On each side of a serving robot's lower tray, a level member joins two hanging struts to two cross ties and houses a distance sensor in its front end. From its middle, the struts, 20 mm square, meet its outer side 122 mm ahead and 31 mm behind, and the ties, 4 mm thick, meet its inner side 90 mm ahead and behind; the tray's rim, 300 mm long, passes 12 mm above its centre line. With the tray's full load midway along one side, each tie brings 75 N. The sensor's holder reaches 46 mm into the end and is held by a 2.9 mm screw from below, 40 mm from the front; the 2.5 mm lead leaves further back, and a push-in plastic plug shuts the rear end. It stands among food and is wiped daily, and 400 are needed a year.

Housing a sensor and its lead calls for a hollow section, and food for stainless steel. Square 304 tube of 20 x 20 x 1.5 mm gives flat faces to weld struts and ties to, matches the struts, and passes 2 mm under the tray's rim.

Strength is no issue. The rear tie pulls 59 mm behind the nearer strut, so the bending is 75 N x 59 mm = 4.4 N m, about 7 MPa.

It is sawn to 290 mm, which keeps its ends 5 mm short of the tray's front and rear edges, though the tray's round corners leave them uncovered. Both holes are in the underside, where spills don't enter: 3.2 mm for the holder's screw, and 8 mm in the middle, for the lead in a rubber bush. They lie on the centre line, so the same piece serves left and right. It is polished once the frame is welded.

CAD program (build123d, mm):

```python
"""Rail. It is drawn on end: z = 0 is its middle, +z its front and -y its underside."""

from build123d import *

Y = Vector(0, 1, 0)
UP = (Align.CENTER, Align.CENTER, Align.MIN)
DOWN = (Align.CENTER, Align.CENTER, Align.MAX)
TAPPING_HOLES = (3.2, 2.3)  # clearance and pilot for a 2.9 tapping screw
BUSH_HOLE = 8
TRAY = (428, 300)
BAR = 20
BAR_WALL = 1.5
BAR_CORNER = 2
RAIL_SCREW_AT = 40


def facing(point, way, x_dir=None):
    """A place whose z points that way."""
    return Plane(origin=Vector(point), z_dir=Vector(way), x_dir=x_dir).location


def box_section(size, wall, corner):
    with BuildSketch() as section:
        RectangleRounded(size, size, corner)
        RectangleRounded(size - 2 * wall, size - 2 * wall, corner - wall, mode=Mode.SUBTRACT)
    return section.sketch


RAIL_L = TRAY[1] - 10
RAIL_SCREW = facing((0, -BAR / 2, -RAIL_SCREW_AT), -Y)  # under a rail, from its front end

section = box_section(BAR, BAR_WALL, BAR_CORNER)
with BuildPart() as rail:
    extrude(section, RAIL_L / 2, both=True)
    with Locations(facing((0, 0, 0), -Y)):
        Cylinder(BUSH_HOLE / 2, BAR, align=UP, mode=Mode.SUBTRACT)  # for its sensor's lead
    with Locations(Pos(0, 0, RAIL_L / 2) * RAIL_SCREW):
        Cylinder(TAPPING_HOLES[0] / 2, BAR / 2, align=DOWN, mode=Mode.SUBTRACT)

result = rail.part
```
